This plate carries two magnetic needle carriers above a wafer chuck, and rises and falls with them. x right, y rear from the machine's middle.

- Chuck centre (0, −50). A 150 wafer enters underneath from the front; needles and microscope work from above.
- Carriers: 82 × 54, inner edges about 100 either side, y −37. 50 N on one: needle down 0.1 at most, supports included.
- On top: bonded steel skin, M4 screws at (±201, −191).
- Underneath, four jacks in 608 bearings (22 × 7): (±193, 111), (±173, −125.5). The right rear one's 5 mm shaft continues up to a knob.
- Guide blocks: M5 at x ±112 and ±144, y 155.
- Belt idlers: M3 at (±173.3, 95.2).
- Skirt posts at corners x ±222.5, y −216 and 167: M4, 8 in from both edges. Cleats: M4 at x ±169 and ±183, y −207.
- Earth: M4 at (−80, 140).
- 60 a year.

Stiffness between the jacks decides the thickness. Beside the opening a strip 124 wide spans 237 mm. At 12 mm thick it bends 50 × 237³ / (48 × 69 000 × 17 900) = 0.011 mm. The needle overhangs inward and sees more, so I don't go thinner: 8 mm would bend 3.4 times as far.

The opening is 196 across, 23 mm clear round the wafer. Towards the front it narrows to 100, then widens to 202 at the edge, so tweezers can follow the wafer in.

It is milled from ground 6061-T6 plate, lying upside down, so all four bearing seats are bored in one set-up. Each is 7 deep with an 18 mm relief behind it, which leaves the inner ring free. The knob's shaft passes through an 8 mm hole.

Two pockets, 7 deep, save weight only ahead of the front jacks; under the carriers the plate stays solid. The M4 heads for posts and cleats are sunk 5 mm from above, beneath the skin.

The model, in CadQuery:

```python
"""Platen."""

import math
import cadquery as cq

SIDES = (1, -1)  # right, then left
PITCH = {2: 0.4, 2.5: 0.45, 3: 0.5, 4: 0.7, 5: 0.8, 6: 1, 8: 1.25}
CLEARANCE = {2: 2.4, 2.5: 2.9, 3: 3.4, 4: 4.5, 5: 5.5, 6: 6.6}
COUNTERBORE = {2: 4.2, 2.5: 5, 3: 6, 4: 8, 5: 10}
SINK = {4: 5, 5: 5.5}  # the counterbore's usual depth
BEARING = {"608": (8, 22, 7, 12.5), "625": (5, 16, 5, 8.5), "F686": (6, 13, 5, 8), "6804": (20, 32, 7, 23.8)}
SEAT_GRIP = 0.01
CORNER_R = 4
SHEET_T = 3
POCKET_R = 10
BOND_PLATEN_AT = (-80, 140)
STAGE_Y = -50  # the chuck's centre, and the middle of the platen's opening
PLATEN_W, PLATEN_FRONT, PLATEN_BACK = 445, -216, 167
PLATEN_T = 12
PLATEN_D, PLATEN_Y = PLATEN_BACK - PLATEN_FRONT, (PLATEN_BACK + PLATEN_FRONT) / 2
OPENING_R, THROAT_X, MOUTH_X = 98, 50, 101
PLATEN_POCKETS = [(x, x + 78, -196, -142) for x in (-190, 112)]  # only ahead of the jacks: it is solid under the carriers
PLATEN_POCKET_DEPTH = 7
SKIN_SCREW_X, SKIN_SCREW_Y = 201, -191  # they keep the bonded skin from peeling at the wings' tips
SKIRT_BOLT = 8
CLEAT_X = 176
CLEAT_D = 12
CLEAT_BOLT = 7
GUIDE_X = 128
GUIDE_LIP = 20
GUIDE_BOLT = 16
JACK_KNOB_HOLE = 8
JACK_X, JACK_BACK, FRONT_JACK_X, JACK_FRONT = 193, 111, 173, -125.5  # the front pair stands close to the carriers
JACKS = [(side * x, y) for side in SIDES for x, y in ((JACK_X, JACK_BACK), (FRONT_JACK_X, JACK_FRONT))]  # the first carries the knob
PULLEY_TEETH = 20
BELT_PITCH = 2
PULLEY_R = PULLEY_TEETH * BELT_PITCH / (2 * math.pi)
BELT_BACK = 0.376
IDLER_D = 26
IDLER_R = IDLER_D / 2 + BELT_BACK
IDLER_X = JACK_X - PULLEY_R - IDLER_R
IDLER_Y = 94
IDLER_THROW = 1.2

UNDERSIDE = cq.Workplane("XY")
TOP = cq.Workplane("XY", origin=(0, 0, PLATEN_T))


def tapped(body, m, depth, points, way=1):
    """A blind thread, with its core hole three pitches deeper; up from the underside, or down from the top with way -1."""
    return (
        body.copyWorkplane(UNDERSIDE if way > 0 else TOP)
        .pushPoints(points)
        .circle(m / 2)
        .cutBlind(way * depth)
        .pushPoints(points)
        .circle((m - PITCH[m]) / 2)
        .cutBlind(way * (depth + 3 * PITCH[m]))
    )


CLEAT_Y = PLATEN_FRONT + SHEET_T + CLEAT_D / 2


def platen_blank():
    throat = STAGE_Y - math.sqrt(OPENING_R**2 - THROAT_X**2)
    return (
        cq.Workplane("XY")
        .moveTo(0, PLATEN_Y)
        .rect(PLATEN_W, PLATEN_D)
        .extrude(PLATEN_T)
        .edges("|Z")
        .fillet(CORNER_R)
        .copyWorkplane(UNDERSIDE)
        .pushPoints([(0, STAGE_Y)])
        .circle(OPENING_R)
        .cutBlind(PLATEN_T)
        .copyWorkplane(UNDERSIDE)
        .polyline([(-MOUTH_X, PLATEN_FRONT), (MOUTH_X, PLATEN_FRONT), (THROAT_X, throat), (0, STAGE_Y), (-THROAT_X, throat)])
        .close()
        .cutBlind(PLATEN_T)
        .pushPoints(JACKS[:1])
        .circle(JACK_KNOB_HOLE / 2)
        .cutBlind(PLATEN_T)
    )


def platen_bolts():
    """Down into the four skirt posts, then the two cleats."""
    posts = [
        (side * (PLATEN_W / 2 - SKIRT_BOLT), PLATEN_Y + way * (PLATEN_D / 2 - SKIRT_BOLT))
        for side in SIDES
        for way in SIDES
    ]
    cleats = [(side * CLEAT_X + way * CLEAT_BOLT, CLEAT_Y) for side in SIDES for way in SIDES]
    return posts + cleats


skin_screws = [(side * SKIN_SCREW_X, SKIN_SCREW_Y) for side in SIDES]
guide_bolts = [
    (side * GUIDE_X + way * GUIDE_BOLT, PLATEN_BACK - GUIDE_LIP / 2 - 2)
    for side in SIDES
    for way in SIDES
]

_, outside, width, _ = BEARING["608"]
platen = platen_blank()

# Pockets in the underside.
for x0, x1, y0, y1 in PLATEN_POCKETS:
    pocket = (
        cq.Workplane("XY", origin=(x0, y0, 0))
        .box(x1 - x0, y1 - y0, PLATEN_POCKET_DEPTH, centered=False)
        .edges("|Z")
        .fillet(POCKET_R)
    )
    platen = platen.cut(pocket)

platen = (
    platen.copyWorkplane(UNDERSIDE)
    .pushPoints(JACKS)
    .circle((outside - SEAT_GRIP) / 2)
    .cutBlind(width)
    .pushPoints(JACKS)
    .circle((outside - 4) / 2)
    .cutBlind(width + 1)
    .copyWorkplane(TOP)
    .pushPoints(platen_bolts())
    .cboreHole(CLEARANCE[4], COUNTERBORE[4], SINK[4])
)
platen = tapped(platen, 3, 8, [(side * IDLER_X, IDLER_Y + IDLER_THROW) for side in SIDES])
platen = tapped(platen, 4, 8, [BOND_PLATEN_AT])
platen = tapped(platen, 4, 8, skin_screws, way=-1)
platen = platen.copyWorkplane(TOP).pushPoints(guide_bolts).hole(5)

result = platen
```
